Please design the middle shaft of a double universal joint. It takes hand rotation through a robot wrist that bends at two centres 90 mm apart, by equal angles of up to 45° each; hard stops act by 49°.

At each centre sits a cross: a block 8.7 mm square with a 3 mm pin, 16 mm long, for this shaft. The pin turns in bushes 4.5 mm outside and 3 mm long, which this shaft holds. The partner shaft's ears sweep a ball of 8.04 mm radius about the same centre. Round each centre lies a ring with a 21.2 mm bore, 10 mm high, and gears pass close to the shaft between the rings.

Torque is 5.7 N m at peak, which the bent joints raise to 8 N m here, at up to 1,200 rpm. The hand must turn evenly. 20 a year.

Even rotation settles the layout: with equal bends, the two joints' ripples cancel if both forks of the middle shaft lie in one plane. The forks are cut on the shaft itself, so no joint can slip out of that plane, and both are drilled in one jig.

Each fork is 16 mm across with an 8.8 mm slot, 0.05 mm clear of the block on each side. The slot's floor lies 8.2 mm from the centre, just past the partner's 8.04 mm sweep. The fork's outermost edge is 10.0 mm from the centre, 0.6 mm inside the ring's bore. From there a cone runs down to a 6 mm neck, which leaves room for the gears.

The neck sees 16 × 8 N m / (π × 6³ mm³) = 189 MPa. The ears keep 1 mm of wall round their bushes for 2.7 of the 3 mm; over the last 0.3 mm the bevel thins it at the tip to 0.2 mm, and just beyond the bush the eye breaks out through the bevel. So the shaft is of 16MnCr5: turned, milled, case-hardened, and the eyes ground. The thin edge at each tip is blunted before hardening, as it would harden right through and chip.

The part in FreeCAD (millimetres):

```python
"""Centre shaft."""

import FreeCAD as App
import Part
from FreeCAD import Vector

SPAN = 90
SWIVEL_BUSH = (3, 4.5, 3)
TIGHT = 0.01
NECK_D = 6
JOINT_D, JOINT_GAP, JOINT_THROAT, JOINT_CORNER, JOINT_CONE, JOINT_TIP = 16, 8.8, 8.2, 3, (6, 10.8), (0.8, 7.1)  # the universal joints' forks are cut on the shafts; they bend 51 degrees
EAR_WALL = 1


def half_section(points):
    """The (radius, z) outline of a round piece."""
    vectors = [Vector(0, r, z) for r, z in points]
    return Part.Face(Part.makePolygon([*vectors, vectors[0]]))


def fork_profile(bush):
    """Half section of a universal joint's fork, from its tip down to its shaft; the joint's middle is the origin."""
    tip = bush[1] / 2 + EAR_WALL
    return [(0, tip), (JOINT_TIP[1], tip), (JOINT_D / 2, JOINT_TIP[0]), (JOINT_D / 2, -JOINT_CONE[0]), (NECK_D / 2, -JOINT_CONE[1])]


def fork_waste(bush):
    """What is milled and bored out of such a fork; its two bushes lie along x."""
    ear = bush[1] / 2 + EAR_WALL
    x = -JOINT_D
    around = Part.makePolygon([
        Vector(x, ear, 0),
        Vector(x, ear, -JOINT_THROAT),
        Vector(x, JOINT_D, -JOINT_THROAT),
        Vector(x, JOINT_D, ear + 1),
        Vector(x, -JOINT_D, ear + 1),
        Vector(x, -JOINT_D, -JOINT_THROAT),
        Vector(x, -ear, -JOINT_THROAT),
        Vector(x, -ear, 0),
    ])
    crown = Part.Arc(Vector(x, -ear, 0), Vector(x, 0, ear), Vector(x, ear, 0)).toShape()
    sides = Part.Face(Part.Wire([*around.Edges, crown])).extrude(Vector(2 * JOINT_D, 0, 0))

    bore = Part.makeCylinder((bush[1] - TIGHT) / 2, 2 * JOINT_D, Vector(x, 0, 0), Vector(1, 0, 0))

    gap = Part.makeBox(JOINT_GAP, 2 * JOINT_D, JOINT_THROAT + JOINT_D, Vector(-JOINT_GAP / 2, -JOINT_D, -JOINT_THROAT))
    gap = gap.makeFillet(JOINT_CORNER, [e for e in gap.Edges if abs(e.CenterOfMass.y) < 1e-6])
    return sides.multiFuse([bore, gap]).removeSplitter()


CENTRE_HALF = [(r, z + SPAN / 2) for r, z in fork_profile(SWIVEL_BUSH)]
CENTRE_SHAFT = [*CENTRE_HALF, *[(r, -z) for r, z in CENTRE_HALF[::-1]]]


def make_centre_shaft():
    """Both its forks lie in one plane, so that the two joints' ripples cancel."""
    shaft = half_section(CENTRE_SHAFT).revolve(Vector(0, 0, 0), Vector(0, 0, 1), 360)
    waste = fork_waste(SWIVEL_BUSH).translated(Vector(0, 0, SPAN / 2))
    shaft = shaft.cut(waste)
    shaft = shaft.cut(waste.rotated(Vector(0, 0, 0), Vector(1, 0, 0), 180))
    return shaft.removeSplitter()


result = make_centre_shaft()
Part.show(result)
```
